A cutting table that hangs by one long side needs members across it to carry the load back to that side; this is one of them, 900 a year, and it must pass 145 N m and 470 N at either end. Taking y from mid-width and z from the bottom edge, it spans between side rails with inner faces at y ±300.8, which have slots for 31.75 mm tabs at z 25.4 and 88.9, and it carries two 4 mm long ribs at y ±103.6 that are open from below up to z 56. Once the frame is together, the tabs are welded to the rails over their whole length from outside, and the crossings with the long ribs get 3 mm fillets. On two in every three, corner plates bring 31.75 x 4 mm tabs along the bottom at y ±152.4 and ±254. Slats and the rails' folded lips hang down to z 114.3 and must pass over it freely as the rails slide on sideways; the frame is lifted by hand.

Depth is what carries the moment, and the lips limit it: at 112 mm high the rib clears them by 2.3 mm. It is a flat 4 mm S235 blank, laser cut, with the corner plates' notches in every one so that a single shape serves.

Two tabs at each end, 63.5 mm apart, turn 145 N m into a pull of 2,280 N, or 18 MPa over a tab's 127 mm². Slots 4.4 mm wide run down from the top to z 56, so the long ribs drop in and rest there. The 56 mm left below sees at most 145,000 / 2,091 mm³ = 69 MPa.

Three windows save about 0.8 kg a rib and leave 25.4 mm bars. The weakest place is the lower bar, where a corner plate's notch and its relief leave 19.4 mm: 235 x 65 / 251 mm³ + 145,000 / 86.6 / 78 mm² = 82 MPa, still far below the 235 MPa yield.

CAD program (FreeCAD, mm):

```python
"""Cross rib. Ties the rails together and carries the long ribs."""

import FreeCAD as App
import Part
from FreeCAD import Vector

IN = 25.4
WIDTH = 24 * IN
T = 4
BAY = 8 * IN                        # a corner bay, over its walls and ribs
LONG_RIB_Y = (WIDTH + T) / 2 - BAY
CROSS_RIB_H = 112                   # clear of the slats and lips
LONG_RIB_YS = (-LONG_RIB_Y, LONG_RIB_Y)
WALL_Y = (WIDTH - T) / 2
BORDER, WINDOW_R = 1 * IN, 0.5 * IN                     # metal left round a window; its corners
GRID = 2 * IN
TAB, RELIEF_D = 1.25 * IN, 4
PLAY = 0.4                          # in a slot: for sheet 0.3 over size and 0.1 of the cut
LEAD_IN = 1                         # chamfer on the tabs and at the mouths of the ribs' slots
CROSS_TAB_ZS = (1 * IN, 3.5 * IN)
HALVING_Z = CROSS_RIB_H / 2         # where the long ribs sit on the cross ribs
BAY_Y = (WIDTH - BAY) / 2
PLATE_TABS = (-GRID, GRID)


def at(y, z):
    """A point on the back of the sheet."""
    return Vector(-T / 2, y, z)


def sheet(points):
    """A piece of sheet with a polygon for its outline."""
    corners = [at(y, z) for y, z in points]
    return Part.Face(Part.makePolygon(corners + corners[:1])).extrude(Vector(T, 0, 0))


def cut_plate_notches(rib, bay):
    """Notches in a bottom edge, one sheet deep, for the tabs of two corner plates.

    Relieved across both ends so that a square tab seats.
    """
    w, r = (TAB + PLAY) / 2, RELIEF_D / 2
    notches = []
    for y in [side * bay + tab for side in (-1, 1) for tab in PLATE_TABS]:
        left, right = y - w, y + w
        outline = Part.Wire([
            Part.LineSegment(at(left, -T), at(left, T)).toShape(),
            Part.Arc(at(left, T), at(left + r, T + r), at(left + 2 * r, T)).toShape(),
            Part.LineSegment(at(left + 2 * r, T), at(right - 2 * r, T)).toShape(),
            Part.Arc(at(right - 2 * r, T), at(right - r, T + r), at(right, T)).toShape(),
            Part.LineSegment(at(right, T), at(right, -T)).toShape(),
            Part.LineSegment(at(right, -T), at(left, -T)).toShape(),
        ])
        notches.append(Part.Face(outline).extrude(Vector(T, 0, 0)))
    return rib.cut(notches)


def add_tabs(rib, span, places):
    """Chamfered tabs on two opposite edges, a span apart, with a relief beside each root."""
    tabs, reliefs = [], []
    for side in (-1, 1):
        root, tip = side * span / 2, side * (span / 2 + T)
        shoulder = tip - side * LEAD_IN
        for z in places:
            low, high = z - TAB / 2, z + TAB / 2
            tabs.append(sheet([
                (root, low), (shoulder, low), (tip, low + LEAD_IN),
                (tip, high - LEAD_IN), (shoulder, high), (root, high),
            ]))
            for relief_z in (low - RELIEF_D / 2, high + RELIEF_D / 2):
                reliefs.append(Part.makeCylinder(RELIEF_D / 2, T, at(root, relief_z), Vector(1, 0, 0)))
    return rib.cut(reliefs).fuse(tabs).removeSplitter()


def cut_edge_slots(rib, ys, top, width, depth):
    """Slots with a flared mouth that run down from a top edge."""
    w = width / 2
    return rib.cut([
        sheet([
            (y - w - LEAD_IN, top), (y - w, top - LEAD_IN), (y - w, top - depth),
            (y + w, top - depth), (y + w, top - LEAD_IN), (y + w + LEAD_IN, top),
        ])
        for y in ys
    ])


def cut_windows(rib, plates, height):
    """A window between each two neighbouring plates."""
    windows = []
    for left, right in zip(plates, plates[1:]):
        window = Part.makeBox(T, right - left - T - 2 * BORDER, height - 2 * BORDER,
                              at(left + T / 2 + BORDER, BORDER))
        corners = [e for e in window.Edges if e.BoundBox.XLength > T / 2]
        windows.append(window.makeFillet(WINDOW_R, corners))
    return rib.cut(windows)


span = WIDTH - 2 * T
rib = Part.makeBox(T, span, CROSS_RIB_H, at(-span / 2, 0))
rib = add_tabs(rib, span, CROSS_TAB_ZS)
rib = cut_windows(rib, (-WALL_Y, *LONG_RIB_YS, WALL_Y), CROSS_RIB_H)
rib = cut_plate_notches(rib, BAY_Y)
# halving slots
rib = cut_edge_slots(rib, LONG_RIB_YS, CROSS_RIB_H, T + PLAY, CROSS_RIB_H - HALVING_Z)

result = rib.removeSplitter()
Part.show(result)
```
